Our steam autoclave needs a right-hand side skin, 300 a year. Behind it are pumps, a steam generator and electronics that need moving air without a fan on this side. It carries no load beyond handling and wiping, and fingers must not reach in.

Datum: bench under the middle of the cabinet's front face; x right, y back, z up, mm. The cabinet's underside is at z 60. The front panel's side return has its outer face at x 343.8, with M5 threads in or behind it at y 40, z 73 and 455. The rear panel's outer face is at y 658.8, with M5 threads at x 331, z 110 and 455. The top cover's hem starts at z 486, and a rail, spot-welded to the inside of this skin, backs that seam from z 467 to 497. There is mains behind the skin, so it is earthed through an M6 stud welded to its inner face at y 590, z 345.

In front, the plastic fascia ends at y -0.2. A mains switch with a 20 x 30 body sits across that joint, centred on y 3, z 288; the fascia takes its front part.

A skin that carries nothing can be thin. I use 1.2 mm DC01, which weighs 2.6 kg at 659 x 424 mm; 2 mm sheet would add 1.8 kg. It is turret punched and bent once; then the rail and the earth stud are welded on, and it is powder coated with the stud masked.

The air moves by its own warmth, so the vents lie in two bands, centred 266 mm apart in height: cool air enters low and warm air leaves high. Each band has 3 rows of 12 slots. With 20 x 5 mm slots that opens 72 x 100 = 7,200 mm², and 5 mm keeps a finger out. One punch makes them all.

The rear edge turns in 22 mm and laps the rear panel, so two of the four screws are out of sight at the back. The screw holes are 6 mm for M5, which lets the skin be lined up with its neighbours. The top edge stops at z 484, 2 mm under the cover's hem.

The switch gets a notch 30.2 mm high in the front edge, reaching back to y 13.1.

CAD program (build123d, mm):

```python
"""Right panel."""

from build123d import *

X, Y, Z = Vector(1, 0, 0), Vector(0, 1, 0), Vector(0, 0, 1)
CUT = Mode.SUBTRACT


def at(x, y, z, way=Z, across=None):
    """A place whose z axis points along way."""
    return Plane((x, y, z), x_dir=across or (Y if abs(way.X) == 1 else X), z_dir=way).location


HALF = 345
DEPTH = 660
FLOOR = 60
SEAM_Z = 485
SKIN = 1.2
SHEET = 2
LIP = 22
VENT, VENT_PITCH, VENT_COUNT, VENT_BANDS = (20, 5), (41, 12), (12, 3), (140, 406)
EDGE_BREAK = 0.3  # the panels' cut edges are brushed off by this much before coating; with 0 they are as cut
ROCKER, ROCKER_CUT = at(HALF, 3, 288, X), (20.2, 30.2)
BORE_R = 179
TOP_SCREWS, UPPER_SCREWS, LOWER_SCREWS = ([at(side * HALF, 40, z, X * side) for side in (1, -1)] for z in (511, 455, 73))
SIDE_REAR_SCREWS = [at(side * (HALF - 14), DEPTH, z, Y) for side in (1, -1) for z in (110, 455)]


def pad(size, z0, z1, radius=0, place=Pos(), mode=Mode.ADD):
    """A centred rectangle, extruded from z0 to z1."""
    with BuildSketch(place * Pos(0, 0, z0)) as outline:
        RectangleRounded(*size, radius) if radius else Rectangle(*size)
    extrude(outline.sketch, z1 - z0, mode=mode)


def rod(d, z0, z1, places=(Pos(),), mode=Mode.ADD):
    with Locations(*(place * Pos(0, 0, (z0 + z1) / 2) for place in places)):
        Cylinder(d / 2, abs(z1 - z0), mode=mode)


def holes(places, d, depth=8):
    rod(d, -depth, 0, places, CUT)


def strip(place, path, t, width, radius=None):
    """Bent sheet that lies to the left of path, extruded from place."""
    steps = [(Vector(b) - Vector(a)).normalized() for a, b in zip(path, path[1:])]
    lefts = [a.cross(b).Z > 0 for a, b in zip(steps, steps[1:])]
    other = [Vector(p) + Z.cross(a + b) * t / (1 + a.dot(b)) for p, a, b in zip(path, steps[:1] + steps, steps + steps[-1:])]
    with BuildSketch(place) as section:
        Polygon(*path, *other[::-1], align=None)
        for near, far, left in zip(path[1:], other[1:], lefts):
            for corner, outside in ((near, left), (far, not left)):
                fillet(section.vertices().sort_by_distance(corner)[0], (radius or t) + t * outside)
    extrude(section.sketch, width, dir=Plane(place).z_dir)


def vents(places, count, edge, pitch=VENT_PITCH):
    with BuildPart(mode=Mode.PRIVATE) as slot:
        pad(VENT, -SHEET, 0)
        if edge:
            with BuildSketch():
                Rectangle(*(side + 2 * edge for side in VENT))
            extrude(amount=-edge, taper=45)
    with Locations(*places), GridLocations(*pitch, *count):
        add(slot.part, mode=CUT)


def break_edges(part, t, edge):
    """Chamfers both sides of a sheet's outline and windows, but not its screw holes."""
    if edge:
        cut = part.faces().filter_by(lambda face: face.area < t * face.outer_wire().length / 2)
        chamfer(cut.edges().filter_by(lambda e: abs(e.length - t) > 0.01 and not (e.is_closed and e.radius < BORE_R)), edge)


def side_panel(edge):
    top = SEAM_Z - 1
    with BuildPart() as part:
        strip(Pos(0, 0, FLOOR), [(HALF, 1), (HALF, DEPTH), (HALF - LIP, DEPTH)], SKIN, top - FLOOR)
        break_edges(part, SKIN, edge)
        holes(UPPER_SCREWS + LOWER_SCREWS + SIDE_REAR_SCREWS, 6)
        vents([at(HALF, DEPTH / 2, z, X) for z in VENT_BANDS], VENT_COUNT, edge)
    return part.part


edge = EDGE_BREAK

with BuildPart() as part:
    add(side_panel(edge))
    pad(ROCKER_CUT, -SHEET, 0, place=ROCKER, mode=CUT)

result = part.part
```
